Each small blade of a robotic mower swings freely on one of these screws, on a disc that turns at 2,900 rpm. From the blade's underside, taken as zero: the blade is 0.61 mm thick with a 5.3 mm hole, and a brass M4 thread starts behind a face at 1 mm and a 4.2 mm counterbore 0.9 mm deep. The hole there ends at 8 mm. The screw may stand no more than 3 mm below the blade, where a guard's rim ends. The blade pulls sideways with 15 N and hits stones now and then. Owners undo the screw at home from below, in a place full of wet grass. With three to a mower, 120,000 are needed a year.

The blade must swing while the screw is tight, so this is a shoulder screw. The shoulder is 5 mm across and 1 mm long. It seats on the brass and leaves the blade 0.39 mm of end play and 0.3 mm in its hole.

At 120,000 a year it is cold headed, and the thread is rolled. Head and shoulder hold about 4.4 shank diameters of wire, too much for one blow, so it takes two. Boron steel hardened to class 8.8 stands the stones, and zinc plating slows the rust.

The head is 9 mm wide, to carry the blade well outside its hole, but only 2.4 mm high, which keeps it 0.6 mm inside the guard's rim. Its edge is bevelled. A 2.5 mm hexagon socket, 1.6 mm deep, lets an ordinary key undo it.

The thread reaches 6.5 mm and stops 1.5 mm short of the hole's end, so the shoulder always seats first. Nothing in the screw's shape keeps it from working loose when the blade hits stones, and a loose screw can throw its blade. So the thread is set with medium threadlocker, which the key can still break. The owner's manual must ask for a fresh drop on a clean, dry thread each time the screw goes back in.

The part in build123d (millimetres):

```python
"""Blade screw. A shoulder screw. z = 0 is the head's bearing face; the shank points to -z."""

import math
from build123d import *

BLADE_HEAD = (9, 2.4)
BLADE_HEX = (2.5, 1.6)
BLADE_SHOULDER = (5, 1)
BLADE_THREAD = (4, 0.7, 6.5)  # set with medium threadlocker, afresh at each refit


def tan(degrees):
    return math.tan(math.radians(degrees))


def blank_of(d, pitch):
    """The diameter that a thread is rolled from."""
    return d - 0.65 * pitch


def polar(r, degrees):
    return r * math.cos(math.radians(degrees)), r * math.sin(math.radians(degrees))


def around(r, count, first=0):
    return [polar(r, first + 360 * k / count) for k in range(count)]


def cut(*tools):
    add(list(tools), mode=Mode.SUBTRACT)


def turned(profile):
    """A profile of (radius, z), revolved about z; a third number rounds that corner."""
    face = Face(Wire.make_polygon([(p[0], 0, p[1]) for p in profile]))
    for r, z, corner in (p for p in profile if len(p) > 2):
        face = face.fillet_2d(corner, [min(face.vertices(), key=lambda v: math.hypot(v.X - r, v.Z - z))])
    return Solid.revolve(face, 360, Axis.Z)


def offset_points(points, grow):
    """The corners of a polygon that runs anticlockwise, moved outward."""
    out = [Vector((b - a).Y, -(b - a).X).normalized() for a, b in zip(points, points[1:] + points[:1])]
    return [p + (a + b) * (grow / (1 + a.dot(b))) for p, a, b in zip(points, out[-1:] + out, out)]


def rounded(points, z, r=0.0, grow=0.0):
    """A polygon that runs anticlockwise, with corners of radius r, grown outward."""
    points = offset_points([Vector(x, y, z) for x, y in points], grow)
    if not r:
        return Wire.make_polygon(points)
    arcs = []
    for a, p, b in zip(points[-1:] + points, points, points[1:] + points[:1]):
        back, on = (a - p).normalized(), (b - p).normalized()
        radius, half = r + math.copysign(1, on.cross(back).Z) * grow, math.acos(back.dot(on)) / 2
        reach = radius / math.tan(half)
        arcs.append((p + back * reach, p + (back + on).normalized() * (radius / math.sin(half) - radius), p + on * reach))
    return Wire([e for arc, then in zip(arcs, arcs[1:] + arcs[:1]) for e in (Edge.make_three_point_arc(*arc), Edge.make_line(arc[2], then[0]))])


def slab(points, z0, z1, draft=0.0, r=0.0, grow=0.0):
    """That polygon raised from z0 to z1; with draft it narrows toward z1."""
    if not draft:
        return Solid.extrude(Face(rounded(points, z0, r, grow)), (0, 0, z1 - z0))
    return Solid.make_loft([rounded(points, z0, r, grow), rounded(points, z1, r, grow - abs(z1 - z0) * tan(draft))], True)


def blade_screw_profile(shank):
    """From the tip to the top of the head."""
    (head, high), (shoulder, long), (d, pitch, reach) = BLADE_HEAD, BLADE_SHOULDER, BLADE_THREAD
    thread = [(0, -reach), (shank / 2, -reach), (shank / 2, -long - pitch), (blank_of(d, pitch) / 2, -long - pitch), (blank_of(d, pitch) / 2, -long)]
    return [*dict.fromkeys(thread), (shoulder / 2, -long), (shoulder / 2, 0), (head / 2, 0), (head / 2, high - 0.9), (head / 2 - 0.9, high), (0, high)]


with BuildPart() as screw:
    add(turned(blade_screw_profile(BLADE_THREAD[0])))
    cut(slab(around(BLADE_HEX[0] / math.sqrt(3), 6), BLADE_HEAD[1] - BLADE_HEX[1], 3))

result = screw.part
```
